Design the left wall of a tracked robot's hull, 757 mm long and 227 high, which also carries the lid's edge and the deck. From its lower rear corner (x forward, z up, y outward from the outer face), the sprocket's bearing housing enters at x 695, z 64 with a 64 mm spigot and four M8 on an 85 mm circle, and brings 1.65 kN of track pull 87 mm outside the wall. At z 227, the lid takes M4 screws at y 16, x 19, 182, 345, 508 and 671, with its gasket between y 4 and 25. Deck pads 36 × 32 mm bolt down with M10 at y 43, x 40, 185 and 540, with up to 1.4 kN on each of the rear two. The track starts at y 13 and reaches up to z 171. The nose plate inside has a 30 mm, 45 degree lower corner, and slopes back from x 757, z 157 to x 691, z 227. Five a year, outdoors.

Lid and deck both want a level face outside the wall, above the track. Folding the wall's top edge outward gives that face without a joint. I use 4 mm S235, laser-cut and bent once, then welded and powder coated with the hull.

The flange reaches y 61, just past the deck pads, and its underside clears the track by 52 mm. The bend turns outward, so its rounded corner ends where the gasket begins. Lid holes are tapped M4; deck holes are 11 mm.

The flange alone is marginal at the rear bolts. 1,400 N × 43 mm on about 100 mm of plate is 60,200 / 267 = 225 MPa, close to yield, so it must be braced from below there.

The drive opening is 64.3 mm, a loose fit, because the spigot is to centre on the gearbox behind and not on a cut edge. The front follows the nose plate up to x 702, z 215, and rises square from there past the bend, so the seam can be welded from outside. Exposed edges are broken for the hands.

CAD program (CadQuery, mm):

```python
"""Left hull side, in the robot's axes: the brief's lower rear corner lies at (-290, 135, 138)."""

import math
import cadquery as cq

SIDES = (-1, 1)
CLEAR = {3: 3.4, 4: 4.5, 5: 5.5, 6: 6.6, 8: 9, 10: 11}  # clearance holes, ISO 273 medium
DRIVE_X, DRIVE_Z = 405, 202
HOUSING_SPIGOT_D = 64
GEARBOX_PCD = 85
PLATE = 4
PLATE_R = 4
BEAM_TOP = 138
HULL_Y, HULL_REAR, HULL_FRONT, HULL_LOW, HULL_TOP = 135, -290, 467, BEAM_TOP, 365
CHIN = 30
BROW_Z = 294
WING_Y = 196
WING_X = 412
LID_SCREWS = [(-271 + 163 * k, 151) for k in range(5)]  # all in the wing, outside the hull
PANEL_PLAY = 0.3
BEARER_XS = (-250, -105, 250)
DECK_PAD_Y = 178


def square(pcd):
    """Four holes on a circle, at 45 degrees."""
    return [(a * pcd / math.sqrt(8), b * pcd / math.sqrt(8)) for a in SIDES for b in SIDES]


SIDE_BROW = [(HULL_FRONT, BROW_Z + 1), (WING_X, HULL_TOP - 3 * PLATE)]
OUTER_R = PLATE_R + PLATE

# the folded sheet: upright side and wing
part = (
    cq.Workplane("YZ", origin=(HULL_REAR, 0, 0))
    .moveTo(HULL_Y - PLATE, HULL_LOW)
    .lineTo(HULL_Y - PLATE, HULL_TOP - OUTER_R)
    .tangentArcPoint((HULL_Y - PLATE + OUTER_R, HULL_TOP), relative=False)
    .lineTo(WING_Y, HULL_TOP)
    .lineTo(WING_Y, HULL_TOP - PLATE)
    .lineTo(HULL_Y + PLATE_R, HULL_TOP - PLATE)
    .tangentArcPoint((HULL_Y, HULL_TOP - PLATE - PLATE_R), relative=False)
    .lineTo(HULL_Y, HULL_LOW)
    .close()
    .extrude(HULL_FRONT - HULL_REAR)
)

# chin, brow and the drive's holes
cutouts = (
    cq.Workplane("XZ")
    .polyline([(HULL_FRONT - CHIN, HULL_LOW), (HULL_FRONT, HULL_LOW), (HULL_FRONT, HULL_LOW + CHIN)])
    .close()
    .polyline([SIDE_BROW[0], (HULL_FRONT, HULL_TOP), (WING_X, HULL_TOP), SIDE_BROW[1]])
    .close()
    .pushPoints([(DRIVE_X, DRIVE_Z)])
    .circle((HOUSING_SPIGOT_D + PANEL_PLAY) / 2)
    .pushPoints([(DRIVE_X + x, DRIVE_Z + z) for x, z in square(GEARBOX_PCD)])
    .circle(CLEAR[8] / 2)
    .extrude(WING_Y, both=True)
)
part = part.cut(cutouts)

# holes in the wing
top = cq.Workplane("XY", origin=(0, 0, HULL_TOP))
part = (
    part.copyWorkplane(top)
    .pushPoints(LID_SCREWS)
    .hole(4, PLATE)  # M4
    .copyWorkplane(top)
    .pushPoints([(x, DECK_PAD_Y) for x in BEARER_XS])
    .hole(CLEAR[10], PLATE)
)

result = part
```
